This housing holds the oil-splashed crank drive of an engine's three-plunger water pump. With x along the shaft from the engine's face, y from the shaft's axis towards the plungers and z up, it meets a flange at x = 56 (55 mm spigot, four M6 at y ±10, z ±34), bearings 55 x 13 at x = 62 and 47 x 14 at x = 160, a 47 x 7 end cover at x = 178, 22 mm crossheads at x = 88, 118 and 148 sweeping y = 18.5 to 45.5, 12 x 18 x 4 oil seals at y = 48.5, and at y = 57 three 24 mm seal carriers, 3 mm deep, and a manifold (eight M6 at x = 73, 103, 133, 163, z ±11), with an oil cover at y = -33 (four M5 at x = 118 ±48.5, z ±36.5). Two plungers push 2,340 N each at once, with 350 N sideways; water leaking at the carriers must drain, and 6,000 are made yearly.

So many bores and faces on four sides suit a die casting in A380 aluminium: slides form the oil room, seal pockets and bearing seats, and only fits, faces and threads are machined, with 0.6 mm of stock on the faces. Outer walls have 1.2 degrees of draft.

The crossheads run directly in 22 mm bores, 21 mm long. At mid-stroke about 15 mm of crosshead is inside, so 350 N gives roughly 1 MPa, and no bushes are needed. Windows 6 to 7 mm high join the guides, so that oil and air can pass as the crossheads move.

The manifold pulls on the nose while the shaft pushes on the bearings. The side walls therefore run on to the nose as ribs, and further ribs stand behind the screw rows.

Each nose pocket steps from 24 mm, which centres the seal carrier, to 18 mm for the oil seal. A 6 mm wide slot below each pocket leads leaked water out before it reaches the oil. The oil room is open at y = -33 for assembly and is closed by the oil cover.

CAD program (CadQuery, mm):

```python
"""Crankcase."""

from math import radians, tan
import cadquery as cq

LEAD = 1
PITCH = 30
MIDDLE = 118
CYLINDERS = [MIDDLE + k * PITCH for k in (-1, 0, 1)]
GUIDE_D = 22
GUIDE_START = 25
GUIDE_END = 46
DRIVE_BEARING, FAR_BEARING = (30, 55, 13), (20, 47, 14)  # 6006 and 6204: bore, outside, width
FAR_X = 160
CASE_X, CASE_END, CASE_BACK, CASE_NOSE, CASE_HALF, STOCK = 56, 185, -33, 57, 42.5, 0.6
LIP_D = 18
LIP_W = 4
RETAINER_D = 24
REGISTER = 3
OIL_SEAL_AT = -4.5
ROOM_X = 39
ROOM_Z = 34.5
COVER_X = 56
COVER_SCREWS = [(MIDDLE + a * 48.5, b * 36.5) for a in (-1, 1) for b in (-1, 1)]
FLANGE_SCREWS = [(a * 10, b * 34) for a in (-1, 1) for b in (-1, 1)]
HEAD_SCREWS = [(MIDDLE + (k - 1.5) * PITCH, b * 11) for k in range(4) for b in (-1, 1)]

XY, XZ, YZ = [cq.Location(cq.Plane.named(name)) for name in ("XY", "XZ", "YZ")]


def along(origin, way, x_dir=None):
    """A location whose z runs along an axis."""
    return cq.Location(cq.Plane(origin, x_dir, way))


def offset(at, z):
    """The same location moved along its z."""
    return at * cq.Location((0, 0, z))


def group(bodies):
    """Several bodies, to be joined or cut in one go."""
    return cq.Workplane().newObject(bodies)


def turned(profile, at=XY):
    """A body of revolution from a closed run of (diameter, z)."""
    body = (
        cq.Workplane("XZ")
        .polyline([(d / 2, z) for d, z in profile])
        .close()
        .revolve(360, (0, 0, 0), (0, 1, 0))
    )
    return body.val().moved(at)


def solid(outside, at=XY):
    """The same from an outline that is closed along the axis."""
    return turned([(0, outside[0][1]), *outside, *[(0, outside[-1][1])] * bool(outside[-1][0])], at)


def rod(d, z0, z1, at=XY):
    return solid([(d, z0), (d, z1)], at)


def drilled(d, depth, at):
    """A drilled hole with its point, down the location's z."""
    return solid([(d, 0), (d, -depth), (0, -depth - d / 2 / tan(radians(59)))], at)


def outline(corners):
    """A closed wire from corners (x, y) or (x, y, radius)."""
    points = [cq.Vector(c[0], c[1], 0) for c in corners]
    face = cq.Face.makeFromWires(cq.Wire.makePolygon(points, close=True))
    for c, p in zip(corners, points):
        if c[2:] and c[2]:
            corner = min(face.Vertices(), key=lambda v: (v.Center() - p).Length)
            face = face.fillet2D(c[2], [corner])
    return face.outerWire()


def inset(corners, by):
    """The same corners moved to the right of their run, with radii to match."""
    moved, n = [], len(corners)
    points = [cq.Vector(c[0], c[1], 0) for c in corners]
    for k, c in enumerate(corners):
        a = (points[k] - points[k - 1]).normalized()
        b = (points[(k + 1) % n] - points[k]).normalized()
        p = points[k] + (a + b).cross(cq.Vector(0, 0, by)) * (1 / (1 + a.dot(b)))
        moved.append((p.x, p.y, c[2] + (by if a.cross(b).z > 0 else -by) if c[2:] and c[2] else 0))
    return moved


def mound(corners, rows, at=XY):
    """A body on a clockwise outline, through rows of (z, inset)."""
    return cq.Solid.makeLoft([outline(inset(corners, by)).moved(offset(at, z)) for z, by in rows], True)


def profile_along_x(corners):
    """A body of constant section (y, z), from x = 0 to the end of the case."""
    return cq.Workplane("YZ").newObject([outline(corners).moved(YZ)]).toPending().extrude(CASE_END)


def box(x0, x1, y0, y1, r=0):
    return [(x0, y0, r), (x0, y1, r), (x1, y1, r), (x1, y0, r)]


def block(x0, x1, y0, y1, z0, z1):
    return cq.Solid.makeBox(x1 - x0, y1 - y0, z1 - z0, cq.Vector(x0, y0, z0))


def both(corners):
    """Corners of the +y side, then their mirror images in reverse."""
    return [*corners, *[(c[0], -c[1], *c[2:]) for c in reversed(corners)]]


def cutter(at, kind, d, depth, more=0):
    if kind == "chamfer":
        return solid([(d, -depth), (d - 3.2, -depth - 1.6 / tan(radians(more / 2)))], at)
    return drilled(d, depth + 3, offset(at, 3)) if kind == "drill" else rod(d, -depth, 3, at)


def cuts(ports):
    return [cutter(at, *step) for at, steps in ports for step in steps]


def lead(d, depth=0):
    """The lead-in for a seal, where a bore of d begins."""
    return ("chamfer", d + LEAD, depth, 60)


def seat_bore(d, depth):
    return [("flat", d - 0.4, depth), ("bore", d, depth)]


def drafted(corners, half, draft=1.2):
    """A body that narrows both ways from its parting plane."""
    by = half * tan(radians(draft))
    return mound(corners, [(-half, by), (0, 0), (half, by)])


SHAFT_AXIS = along((0, 0, 0), (1, 0, 0), (0, 1, 0))
NOSE_FACES = [along((x, CASE_NOSE, 0), (0, 1, 0)) for x in CYLINDERS]
CASE_PORTS = {
    "+Y": [*[(at, [("flat", 13, CASE_NOSE - GUIDE_END + 1), *seat_bore(LIP_D, LIP_W - OIL_SEAL_AT), *seat_bore(RETAINER_D, REGISTER), lead(LIP_D, REGISTER)]) for at in NOSE_FACES],
           *[(along((x, CASE_NOSE, z), (0, 1, 0)), [("drill", 5, 19), ("tap", 6, 15.5, 1)]) for x, z in HEAD_SCREWS]],
    "-Y": [*[(along((x, GUIDE_START, 0), (0, -1, 0)), seat_bore(GUIDE_D, GUIDE_END - GUIDE_START)) for x in CYLINDERS],
           *[(along((x, CASE_BACK, z), (0, -1, 0)), [("drill", 4.2, 12), ("tap", 5, 10, 0.8)]) for x, z in COVER_SCREWS]],
    "-X": [(along((CASE_X, 0, 0), (-1, 0, 0)), [("bore", DRIVE_BEARING[1] - 0.8, 19), ("bore", DRIVE_BEARING[1], 19), lead(DRIVE_BEARING[1])]),
           *[(along((CASE_X, y, z), (-1, 0, 0)), [("drill", 5, 14.4), ("tap", 6, 12.7, 1)]) for y, z in FLANGE_SCREWS]],
    "+X": [(along((CASE_END, 0, 0), (1, 0, 0)), [("bore", FAR_BEARING[1] - 0.9, 30), ("bore", FAR_BEARING[1] - 0.02, 30)])]}


def crankcase_cores():
    """What the four slides form: oil room with guides, seal pockets, and both bearing seats."""
    guide = [(GUIDE_D + 1.5, CASE_BACK - 5), (GUIDE_D + 0.3, GUIDE_START), (GUIDE_D - 0.8, GUIDE_START), (GUIDE_D - 2, GUIDE_END - 0.5)]
    room = (
        profile_along_x(both([(CASE_BACK - 5, ROOM_Z + 0.1), (-6, ROOM_Z - 0.8, 26), (GUIDE_START, 17, 2)]))
        .intersect(mound(box(MIDDLE - ROOM_X, MIDDLE + ROOM_X, -ROOM_Z - 0.2, ROOM_Z + 0.2, 7), [(-25, 1.3), (5 - CASE_BACK, 0)], XZ))
        .union(group([solid(guide, offset(at, -CASE_NOSE)) for at in NOSE_FACES]))
        .union(mound(box(CYLINDERS[0], CYLINDERS[2], -3.6, 3.6), [(0.5 - GUIDE_END, 0.7), (-GUIDE_START, 0)], XZ))  # windows between the guides let oil and air pass the crossheads
    )
    reliefs = [mound(box(MIDDLE + x - 3.6, MIDDLE + x + 3.6, *span, 2), [(-CASE_BACK - depth, 0.3), (STOCK - CASE_BACK, 0)], XZ)
               for x, span, depth in ((49.3, (-29, 29), 5.5), (-49.3, (13, 30), 4.5), (-49.3, (-30, -13), 4.5))]
    pocket = [(12, GUIDE_END - 0.5 - CASE_NOSE), (12.4, -8), (16.4, -8), (17, 0.5 - REGISTER), (22.7, 0.5 - REGISTER), (23, STOCK)]
    nose = [*[solid(pocket, at) for at in NOSE_FACES],
            *[solid([(3.4, -18), (4.5, STOCK)], along((x, CASE_NOSE, z), (0, 1, 0))) for x, z in HEAD_SCREWS],
            *[mound(box(x - left, x + right, -5.8, 5.8, 1.5), [(-CASE_NOSE - STOCK, 0), (depth - CASE_NOSE, 0.03 * depth)], XZ)
              for (x, _), (left, right, depth) in zip(HEAD_SCREWS[::2], ((3.3, 1.7, 18), (1.7, 1.7, 8), (1.7, 1.7, 8), (1.7, 3.3, 18)))],
            *[mound(box(x - 3, x + 3, -19, -7), [(-CASE_NOSE - STOCK, 0), (-OIL_SEAL_AT - CASE_NOSE, 0.3)], XZ) for x in CYLINDERS]]  # drains between oil and water seals
    drive = solid([(54.4, CASE_X - STOCK), (53.4, 74.5), (49.4, 74.5), (49, MIDDLE - ROOM_X + 2)], SHAFT_AXIS)
    leads = [solid([(4.5, CASE_X - STOCK), (3.9, CASE_X + 8)], along((0, *p), (1, 0, 0), (0, 1, 0))) for p in FLANGE_SCREWS]
    far = solid([(45.3, FAR_X - 5), (46.4, CASE_END + STOCK)], SHAFT_AXIS)
    return {"-Y": [room.val(), *reliefs], "+Y": nose,
            "-X": [group([drive]).cut(room).val(), *leads], "+X": [group([far]).cut(room).val()]}


def crankcase_casting():
    # the side walls run on to the nose as ribs
    slope = profile_along_x(both([(CASE_BACK, ROOM_Z + 6), (0, ROOM_Z + 6, 40), (CASE_NOSE - 4, 16)]))
    walls = [slope.intersect(drafted(box(MIDDLE + x - 2.3, MIDDLE + x + 2.3, -40, CASE_NOSE), 41)).val() for x in (-41.5, 41.5)]
    return (
        # the roof slopes down to the plunger guides
        profile_along_x(both([(CASE_BACK - 5, ROOM_Z + 4), (-4, ROOM_Z + 3.5, 30), (34, 17)]))
        .intersect(drafted(box(MIDDLE - 43.5, MIDDLE + 43.5, -40, GUIDE_START + 4, 3), 40))
        .union(group(walls))
        .union(group([rod(GUIDE_D + 7, GUIDE_START + 1 - CASE_NOSE, STOCK, at) for at in NOSE_FACES]))
        .union(group([drafted(box(x - 4.9, x + 4.9, CASE_NOSE - 22.5, 70, 3), 16) for x, _ in HEAD_SCREWS[::2]]))  # ribs for the manifold's screws
        .union(group([drafted(box(MIDDLE - 53, MIDDLE + 53, CASE_NOSE - 6.5, 70, 2), 17), block(CYLINDERS[0], CYLINDERS[2], GUIDE_START + 1, 40, -6.5, 6.5)]))
        .union(drafted(box(CASE_X + 1, MIDDLE + COVER_X, -40, CASE_BACK + 7, 2), CASE_HALF))  # rim for the cover
        .union(drafted(box(CASE_X - 5, CASE_X + 6, -40, 33, 2), CASE_HALF))  # plate for the flange
        .union(group([drafted(box(CASE_X, CASE_X + 10.5, y - 5.5, y + 5.5, 2), 39.5) for y, _ in FLANGE_SCREWS[::2]]))
        .union(group([rod(65, CASE_X, 78, SHAFT_AXIS), rod(56, MIDDLE + ROOM_X, CASE_END + STOCK, SHAFT_AXIS)]))
        .cut(mound([(MIDDLE - 22, -21, 3), (MIDDLE - 17, -2, 3), (MIDDLE + 17, -2, 3), (MIDDLE + 22, -21, 3)], [(ROOM_Z + 2.8, 0.3), (ROOM_Z + 5, 0)]))  # label panel
        .intersect(block(CASE_X - STOCK, CASE_END + STOCK, CASE_BACK - STOCK, CASE_NOSE + STOCK, -50, 50))
        .cut(group([core for side in crankcase_cores().values() for core in side]))
    )


case = crankcase_casting().intersect(block(CASE_X, CASE_END, CASE_BACK, CASE_NOSE, -50, 50))
for ports in CASE_PORTS.values():
    case = case.cut(group(cuts(ports)))

result = case
```
